The pack's output leads are 10 AWG, 5 mm over the insulation, and each must be joined to the end of a 21700 cell. Soldering onto the cell would overheat it, so this part goes between the two. The shop has a spot welder for cells. Take the cell's axis and end face as datum. The lead arrives near the lower edge of the cell, with its underside about 9 mm below the axis. The cap over the cell leaves 8.8 mm of height above the end face. One of a pack's two tabs goes on a plus end: a button 9 mm across, round which the can's rim is minus. A fibre ring, 20.5 mm outside and 11 mm inside, covers that rim. The current is 10 A in hover and 60 A at peak. The cell can't move, and the lead is bowed, so it hardly pulls. Yearly need: 300.

Height is limited and the lead is thick, so the tab is an L. A 12.5 mm foot lies on the cell, and a tail stands up 8.5 mm at its lower edge, 0.3 mm short of the cap. The tail gives the lead a flat face 7 mm wide to be soldered along.

With the bend 9 mm from the axis, the foot runs about 3 mm past it, so the welds can sit in the middle of the cell's end. As the lead is soldered before welding, the iron's heat never reaches the cell. On the plus end the foot crosses the minus rim, so the fibre ring must be in place before the tab is welded, or the tab can short the cell.

It is nickel, 0.3 mm thick and 7 mm wide, which gives 2.1 mm² for the current, and 1.8 mm² beside the foot's slot. A laser cuts the blank, and one bend at 0.3 mm inner radius finishes it.

Nickel and a slot suit the tab to the shop's welder. Such machines are made for nickel strip up to about 0.3 mm; copper as thick as this leads the pulse past the cell and draws off its heat, and can't be welded reliably. The slot, 1 mm wide and 6 mm long, is cut from the foot's free end along its middle. With an electrode on each side of it, the pulse goes down through the cell instead of straight across the tab. The tab's middle lies 1.5 mm beside the cell's axis, so welds in the middle of the two strips lie 0.5 and 3.5 mm from the axis, both on the plus end's 9 mm button. Over the 15 mm from welds to lead, the nickel has about 0.66 mΩ, of which the slot adds 0.02. That makes 0.07 W at 10 A and 2.4 W at 60 A, which warms the tab's middle about 28 K above its ends.

The part in CadQuery (millimetres):

```python
"""End tab, of nickel. The origin is the bend's outer corner, on the cell's end face and amid the tab's width; z points away from the cell.
The cell's axis lies at x = -9.3, and 1.5 to one side of the tab's middle."""

import cadquery as cq

TAB_T = 0.3
TAB_W = 7
TAB_R = 0.3
TAIL_L = 8.5
END_TAB_FOOT = 12.5
SLOT_W = 1
SLOT_L = 6

# The output lead is soldered to its tail, 15 mm from the welds, before the foot is welded to the cell
part = (
    cq.Workplane("XZ")
    .moveTo(-END_TAB_FOOT, 0)
    .lineTo(-(TAB_R + TAB_T), 0)
    .tangentArcPoint((0, TAB_R + TAB_T), relative=False)
    .lineTo(0, TAIL_L)
    .lineTo(-TAB_T, TAIL_L)
    .lineTo(-TAB_T, TAB_R + TAB_T)
    .tangentArcPoint((-(TAB_R + TAB_T), TAB_T), relative=False)
    .lineTo(-END_TAB_FOOT, TAB_T)
    .close()
    .extrude(TAB_W / 2, both=True)
)

# slot from the foot's free end: an electrode on each side sends the pulse through the cell
slot = cq.Workplane("XY").box(2 * SLOT_L, SLOT_W, 4 * TAB_T).translate((-END_TAB_FOOT, 0, 0))

result = part.cut(slot)
```
